- Joins the tops of two rocker legs and takes the push of the air cylinder that swings them.
- Datum: the middle between the legs, at the height where bar and leg axes meet.
- Legs: aluminium tubes 30 x 2 mm, parallel, their axes 178 mm to each side. They end here.
- Cylinder: held by a pin 42 mm above the bar's axis, between two welded lugs 5 mm thick and 20 mm apart, at the middle.
- Force: 281 N pushing, 173 N pulling, square to the plane of the legs.
- Moving part; wet, dirty air.
- 2 needed a year.

The cylinder bends the bar at its middle and twists it. As a beam between the legs it sees 281 x 356 / 4 = 25 N m, which is 22 MPa in a 30 x 2 tube. The pin stands 42 mm above the axis, so another 12 N m of twist is shared by the two ends and adds under 3 MPa of shear. That is low even for 6061 softened by the lugs' welds.

So the legs' own tube will do. Using it here lets each corner be a plain 45° mitre: equal ellipses meet, the weld runs evenly round, and both tubes are closed without caps. The bar measures 356 mm between the points where the axes meet.

It stays undrilled. The lugs are cut to its outside and drilled in line after welding, so the pin's position doesn't depend on the bar's saw cuts.

CAD program (FreeCAD, mm):

```python
"""Front top bar. z runs along it from the middle between the legs; the legs go down toward +x."""

import math
import FreeCAD as App
import Part
from FreeCAD import Vector

TUBE, WALL = 30, 2
ROCKER_Y = 178


def mitre(shape, z, degrees):
    """A saw cut through the axis at z that rises by degrees toward +x."""
    rise = TUBE * math.tan(math.radians(degrees))
    end = z + math.copysign(2 * TUBE, z)
    waste = Part.Face(Part.makePolygon([
        Vector(-TUBE, -TUBE, z - rise),
        Vector(TUBE, -TUBE, z + rise),
        Vector(TUBE, -TUBE, end),
        Vector(-TUBE, -TUBE, end),
        Vector(-TUBE, -TUBE, z - rise),
    ])).extrude(Vector(0, 2 * TUBE, 0))
    return shape.cut(waste)


half = ROCKER_Y
length = 2 * (half + TUBE)
base = Vector(0, 0, -length / 2)

bar = Part.makeCylinder(TUBE / 2, length, base)
bar = bar.cut(Part.makeCylinder(TUBE / 2 - WALL, length, base))
bar = mitre(bar, -half, 45)
bar = mitre(bar, half, -45)

result = bar
Part.show(result)
```
